- One person carries a 12.9 kg bench vacuum pump by it. It must bear three times the weight: 3 x 127 = 381 N, also when lifted at one end.
- Datum: the pump's deck. Down, the handle rests on it and stands no higher than the pump heads, 59 above. Raised, it leaves at least 30 mm for fingers above the heads.
- It slides upright between two fixed guides, 24.6 apart at the deck and 25.6 at their tops, with walls 2.5 thick. Four foam pads on the guides, 1.2 thick and 57 above the deck, rub on the faces of its legs and keep it raised.
- Each guide has two upright tracks through its wall, centred 45.25 either side of the middle. They are 5.5 wide at the deck, 4.4 at the top, and end 55 above the deck.
- When it is down, only its top and its two ends can be reached.
- Room: 120 mm across the pump.
- 3,000 a year, used in laboratories at 5 to 40 °C.

A handle that sinks between the heads needs its own guides and stops, and one moulding can include both. It is injection moulded in PA6-GF30 for strength; the full load is to be tested.

- **Bow:** 102 mm wide, 59 high and 24 thick, which leaves 0.3 mm to each guide at the deck and 0.8 at the guides' tops, where the pads are squeezed by a third.
- **Lugs:** four, near the feet, run in the tracks. Their tops lie 12 mm above the deck, so they stop the handle after 43 mm. Each stands out 4 mm, enough to cross the gap and the guide's full 2.5 mm wall. Lifted at one end, two lugs take 190 N each, and 190 / (3 x 11) = 5.8 MPa in shear. They lean inward by 1.2 mm.
- **Grip:** 11 mm deep in the middle, where bending is greatest, and 4 at the legs. Raised, it leaves 32 mm for fingers.
- **Coring:** pockets from both sides leave a 2.4 mm middle web and thin ribs, so the thick bow cools evenly.
- **Ends:** eight small grooves in each give fingertips a hold to pull it up.

The part in CadQuery (millimetres):

```python
"""Handle. y points up from the deck at y = 0, x runs across the pump, and z = 0 is the middle of the thickness."""

from math import radians, tan
import cadquery as cq

width = 122
foot_h = 8
base_h = 33
seam_z = foot_h + base_h
deck_z = seam_z + width
seat_h = 21
inter_t = 13
head_t = 20
top_t = 5
clamp_z = deck_z + seat_h
valve_z = clamp_z + inter_t
top_z = valve_z + head_t + top_t
handle_w = 102
handle_t = 24
handle_h = top_z - deck_z
leg_t, leg_foot, grip_t = 5.5, 11.5, 11
lug_w, lug_h, lug_lean, lug_x = 3, 11, 1.2, (handle_w - leg_foot) / 2  # leaning, so that only the lifted side takes the cocking
crown_radius = lambda span, rise: (span**2 / 4 + rise**2) / (2 * rise)


def turned(*points):
    """A solid of revolution about z, from (r, z) corners."""
    return cq.Workplane("XZ").polyline(points).close().revolve(360, (0, 0), (0, 1))


def pin(d, z0, z1, draft=1):
    """A round pin of d at z0 that narrows toward z1."""
    return turned((0, z0), (d / 2, z0), (d / 2 - abs(z1 - z0) * tan(radians(draft)), z1), (0, z1))


def leaning(x, w, h):
    """Corners of a lug, or of a pocket beside it, whose top leans toward the handle's middle."""
    lean = lug_lean * h / lug_h / 2
    return [(x + u * w / 2 - v * lean, 1 + lug_h / 2 + v * h / 2) for u, v in ((-1, -1), (1, -1), (1, 1), (-1, 1))]


x, inner = handle_w / 2, handle_w / 2 - leg_t
belly = crown_radius(2 * inner, grip_t - 4)
under = lambda u: handle_h - grip_t + u * u / (2 * belly) + 2

outline = (
    cq.Workplane("XY")
    .moveTo(-x, 0)
    .lineTo(leg_foot - x, 0)
    .lineTo(leg_foot - x, 15)
    .lineTo(-inner, 33)
    .lineTo(-inner, handle_h - 4)
    .threePointArc((0, handle_h - grip_t), (inner, handle_h - 4))
    .lineTo(inner, 33)
    .lineTo(x - leg_foot, 15)
    .lineTo(x - leg_foot, 0)
    .lineTo(x, 0)
    .lineTo(x, handle_h)
    .lineTo(-x, handle_h)
    .close()
    .val()
)
outline = outline.fillet2D(2.5, [v for v in outline.Vertices() if v.Y > handle_h - 0.01])
outline = outline.fillet2D(1, [v for v in outline.Vertices() if abs(abs(v.X) - inner) < 0.01])
body = cq.Workplane("XY").add(outline).toPending().extrude(handle_t / 2, taper=0.8)

corners = [
    [(u - 2, under(u - 2)), (u + 2, under(u + 2)), (u + 2, handle_h - 2), (u - 2, handle_h - 2)]
    for u in range(7, 38, 6)
]
corners.append([(x - leg_foot + 2, lug_h + 2), (x - 2, lug_h + 2), (x - 2, 32), (inner + 1.9, 32), (x - leg_foot + 2, 15)])
for side in -1, 1:
    corners.append(leaning(lug_x + side * (lug_w / 2 + 1.1), 2, lug_h - 3))

pockets = cq.Workplane("XY", origin=(0, 0, handle_t / 2))
for points in corners:
    pockets = pockets.polyline(points).close()
pockets = (
    pockets.pushPoints([(x - leg_t / 2, 39), (x - leg_t / 2, 51)])
    .rect(1.7, 10)
    .extrude(1.2 - handle_t / 2, taper=0.5)
)
middle = (
    cq.Workplane("XY", origin=(0, 0, handle_t / 2))
    .moveTo(0, handle_h - grip_t / 2)
    .circle(3.2)
    .extrude(1.2 - handle_t / 2, taper=0.5)
)
body = body.cut(pockets).cut(pockets.mirror("YZ")).cut(middle)

# they guide the handle and stop its rise
lug_outline = (
    cq.Workplane("XY", origin=(0, 0, handle_t / 2))
    .polyline(leaning(lug_x, lug_w, lug_h))
    .close()
    .val()
)
lug_outline = lug_outline.fillet2D(0.5, lug_outline.Vertices())
lug = cq.Workplane("XY", origin=(0, 0, handle_t / 2)).add(lug_outline).toPending().extrude(4, taper=0.8)
body = body.union(lug).union(lug.mirror("YZ"))

# finger grips
grip = pin(1.5, handle_t / 2, 0, 0.5).val()
grips = (
    cq.Workplane("XY")
    .pushPoints([(s * (x + 0.4), handle_h - 5 - 2 * k) for s in (-1, 1) for k in range(8)])
    .eachpoint(lambda loc: grip.moved(loc))
)
body = body.cut(grips)

result = body.mirror("XY", union=True)
```
